- Bridges the brake of a robot joint and carries sensors and electronics above it.
- Heights from the housing's deck, radii and angles from the joint axis.
- Deck: three M3 threads at 68°, 205° and 338°, two 2 mm dowels at 10° and 160°, all at radius 43.
- Under it: brake star, radius 30, up to 2.5; shaft ring, radius 18, up to 5.5.
- Encoder disc: 46 mm, at 9.5 to 10.5.
- Absolute encoder ring on the cable tube: 46 mm, at 15.5 to 16.5.
- Cable tube bearing: 27 mm outside, 11 to 15, with a 0.8 flange on top.
- Encoder reader: 10 mm tongue at 270°, feet at 9, two M2 at (±8, −31.5).
- Brake solenoid: M8 × 0.75 nose at radius 32, 150°, seat at 9.
- Circuit board: underside at 21, on four 12 mm M3 pillars at radius 45.5, at 45° and every 90° on.
- Heat block of the power stage: two M3 at (±14, 31).
- Motor wires pass at 90°.

One piece must centre a bearing and locate two encoder heads, so I make it a turned hat. The foot and the bearing seat are cut in one chucking and stay square to each other. Aluminium 6061 also leads the power stage's heat into the housing.

The foot is a ring, 100 mm outside and 76 inside, which clears the star. Its 5.5 mm height puts the 3.5 mm web just above the brake, with the top at 9 where solenoid and reader sit.

A turret of 50.5 mm rises from the web. Its 47.5 mm bore clears the encoder disc, and its roof holds the bearing by the flange. The reader's slot cuts through the turret's side and stops 1.5 mm short of the bearing seat.

All holes and the slot are milled from above in one set-up, so both encoder heads keep their place to the axis. An 11 mm notch in the rim lets the motor wires up.

The part in build123d (millimetres):

```python
"""Large sensor plate. z = 0 is the joint's output face; the housing's deck lies at z = 85."""

from math import cos, dist, radians, sin
from build123d import *

CLEAR = {2: 2.4, 3: 3.4, 4: 4.5, 5: 5.5, 6: 6.6, 8: 9, 10: 11, 12: 13}
SWELL = 0.4  # a housing's barrel stands proud of its port
REBATE = 1.2
PLATE, BOARD = 3.5, 1.6  # sensor plate and circuit boards
PILLARS = {"Short pillar": 6, "Middle pillar": 12, "Long pillar": 15, "Tall pillar": 16}
PLATE_SCREWS = (68, 205, 338)
PLATE_DOWELS = (10, 160)
PLATE_DOWEL = 2
READER = 4
READER_WIDTH = 10
READER_EAR = 2
ENCODER_GAP = 0.5
DISC_HUB = 4
RING_HUB = 4.5
TUBE_BEARING, TUBE_FLANGE = 4, 0.8  # width and flange of the bearing on the cable tube
SOLENOID_NOSE = 8
PLUNGER_OFFSET = 2
HEAT_BLOCK_Y = 31
HEAT_SCREWS = [(-14, 0), (14, 0)]


def polar(r, angle):
    return r * cos(radians(angle)), r * sin(radians(angle))


class Module:
    """A joint module of one size. z runs from the output face toward the lid; the side port faces +x."""

    def __init__(self, **sizes):
        vars(self).update(sizes)
        self.r = self.d / 2
        self.inner_r = self.r + SWELL - self.wall
        self.rebate_end = self.mouth + 2.5
        self.slide_bore, self.slide_width = self.d - 2 * REBATE + 0.2, self.rebate_end - REBATE - 0.3
        self.stack_z = self.seat + 1 + self.winding
        self.stack_top = self.stack_z + self.stack
        self.winding_top = self.stack_top + self.winding
        self.rear_wall = self.winding_top + 1.5
        self.rear_lip = self.rear_wall + self.bearing_width
        self.front_bearing = self.seat - 2 - self.bearing_width
        self.front_lip = self.front_bearing - self.wave
        self.clutch_floor = self.rear_lip + 2.5
        self.lower_clip = self.clutch_floor + 0.5
        self.deck = self.lower_clip + self.clip
        self.star_z = self.deck + 0.5
        self.spring_z = self.star_z + self.star + 0.5
        self.upper_clip = self.spring_z + self.spring_room
        self.plate_top = self.deck + self.plate
        self.disc_z = self.plate_top + READER_EAR - ENCODER_GAP - DISC_HUB
        self.ring_z = self.plate_top + READER_EAR + READER
        self.turret_top = self.ring_z - TUBE_FLANGE
        self.board_z = self.plate_top + PILLARS["Middle pillar"]
        self.board_top = self.board_z + BOARD
        self.tube_z, self.tube_top = 1 - self.pilot, self.ring_z + RING_HUB
        self.fixing_r = self.motor_d / 2 + self.wall - 3
        self.brake_at, self.solenoid_at = (polar(self.brake_r + more, self.brake_angle) for more in (0, PLUNGER_OFFSET))
        self.edge_bush = (self.board_flat - 0.35 * self.board_hole, 0)
        self.groove_bore = self.race_d + 0.3
        self.recess = self.spline_z - 0.8 * self.cord
        self.port_face = Plane((self.port, 0, self.out), x_dir=(0, 0, 1), z_dir=(1, 0, 0))


LARGE = Module(
    name="Large", d=116, out=65.35, port=70.5, blend=8,
    rim_height=38, rim_slope=21, crown_height=63, crown_slope=8, crown_edge=12,  # lid, above the port's axis
    pillar_r=45.5, pillar_angles={45: "Tall pillar", 135: "Short pillar", 225: "Short pillar", 315: "Tall pillar"},
    screw=4, coupling_r=51, coupling_angles=(30, 60, 90, 120, 150, 210, 240, 270, 300, 330), flange=4, mouth=9,
    wall=3.5, port_wall=11, rib=10, pilot_d=88, pilot=6, washer_d=9, twist=11, sink_d=7.5, band_bore=114.4,
    size=25, gear_d=110, race_d=88, spline_d=85, teeth_d=63, cam_bore=28, gear_screws=12, gear_r=51, output_r=38.5,
    spline_z=4.5, race_z=14.5, brim_z=35, adapter_z=38, seat=43, cord=1.5, flange_ring=66, adapter_ring=89,
    motor_d=85, gap_d=63, rotor_bore=51, stack=18, winding=5, winding_d=81,
    shaft_d=30, shaft_bore=21.5, bearing_d=42, bearing_width=7, wave=1.5, nose_d=25, seal_d=32, seal_width=4,
    clip=1.5, groove_d=28.6, star=2, friction_d=42, spring=0.7, spring_room=1,
    brake_r=30, brake_angle=150, pin_d=8, bush_d=12, bush=10, plate=9, skirt_bore=76, disc_d=46,
    tube_d=20, tube_bore=17, tube_bearing_d=27, board_r=50, board_flat=38, board_hole=10, brake_notch=165,
    coupling_screw=12, gear_screw=35, output_screw=25, rated=115, peak=150)
UP = (Align.CENTER, Align.CENTER, Align.MIN)
DOWN = (Align.CENTER, Align.CENTER, Align.MAX)


def circle_of(r, angles):
    return [polar(r, a) for a in angles]


def bored(face, points, d, depth):
    """Holes from a plane, or down from a height; a negative depth goes the other way."""
    plane = face if isinstance(face, Plane) else Plane.XY.offset(face)
    with Locations(*[plane.location * Pos(*p) for p in points]):
        Cylinder(d / 2, abs(depth), align=DOWN if depth > 0 else UP, mode=Mode.SUBTRACT)


def stepped(z, *steps):
    """Points (r, z) of a stepped outline that starts at z; each step is a diameter and where it ends."""
    points = []
    for d, end in steps:
        points += [(d / 2, z), (d / 2, end)]
        z = end
    return points


def outline(outside, inside, edge=0.3, sharp=()):
    """The half section of a turned piece, its square outer corners chamfered except at the heights in sharp."""
    corners, points = outside + inside[::-1], []
    for a, b, c in zip(corners[-1:] + corners, corners, corners[1:] + corners[:1]):
        turn = ((b[0] - a[0]) * (c[1] - b[1]) - (b[1] - a[1]) * (c[0] - b[0])) / dist(a, b) / dist(b, c)
        if edge and turn > 0.99 and b[0] > 0 and b[1] not in sharp and min(dist(a, b), dist(b, c)) > 1.5 * edge:
            points += [tuple(q + (p - q) * edge / dist(end, b) for p, q in zip(end, b)) for end in (a, c)]
        else:
            points.append(b)
    return points


def half_section(points):
    with BuildSketch(Plane.XZ) as section:
        with BuildLine():
            Polyline(*points, close=True)
        make_face()
    return section.sketch


def spokes(z, r, angles, width, length=40):
    """Round-ended slots that run outward from centres on a circle."""
    with BuildSketch(Plane.XY.offset(z)) as slots:
        with Locations(*[Rot(0, 0, a) * Pos(r + length / 2, 0) for a in angles]):
            SlotCenterToCenter(length, width)
    return slots.sketch


def reader_screws(j):
    return [(x, -j.disc_d / 2 - 8.5) for x in (-8, 8)]


def reader_seat(j, play=0):
    """The slot in the sensor plate's turret that locates the reader."""
    return spokes(j.plate_top, (j.tube_bearing_d + READER_WIDTH) / 2 + 1.5, [270], READER_WIDTH - play, 20)


def rim_notch(j, angle, depth, width, z=0):
    """A way for wires at the rim of the sensor plate or the board."""
    with BuildSketch(Plane.XY.offset(z)) as notch:
        with Locations(Rot(0, 0, angle) * Pos(j.board_r, 0)):
            RectangleRounded(2 * depth, width, 0.3 * width)
    return notch.sketch


def plate_notch(j):
    return rim_notch(j, 90, j.board_r - j.skirt_bore / 2 - 2, 11, j.deck)


def sensor_plate_outline(j):
    """A hat over the brake; its turret holds the bearing that centres the cable tube and the absolute ring."""
    return outline(stepped(j.deck, (2 * j.board_r, j.plate_top), (j.disc_d + 4.5, j.turret_top)),
                   stepped(j.deck, (j.skirt_bore, j.plate_top - PLATE), (j.disc_d + 1.5, j.ring_z - TUBE_BEARING), (j.tube_bearing_d, j.turret_top)))


HEAT_HOLES = [(x, HEAT_BLOCK_Y) for x, _ in HEAT_SCREWS]
j = LARGE

with BuildPart() as plate:
    revolve(half_section(sensor_plate_outline(j)), Axis.Z)
    extrude(reader_seat(j), j.plate, mode=Mode.SUBTRACT)
    extrude(plate_notch(j), j.plate, mode=Mode.SUBTRACT)
    bored(j.plate_top, circle_of(j.fixing_r, PLATE_SCREWS), CLEAR[3], j.plate)
    bored(j.plate_top, circle_of(j.fixing_r, PLATE_DOWELS), PLATE_DOWEL + 0.02, j.plate)
    bored(j.plate_top, circle_of(j.pillar_r, j.pillar_angles), 3, j.plate)
    bored(j.plate_top, [j.solenoid_at], SOLENOID_NOSE, j.plate)
    bored(j.plate_top, reader_screws(j), 2, j.plate)
    if j is LARGE:
        bored(j.plate_top, HEAT_HOLES, CLEAR[3], j.plate)

result = plate.part
```
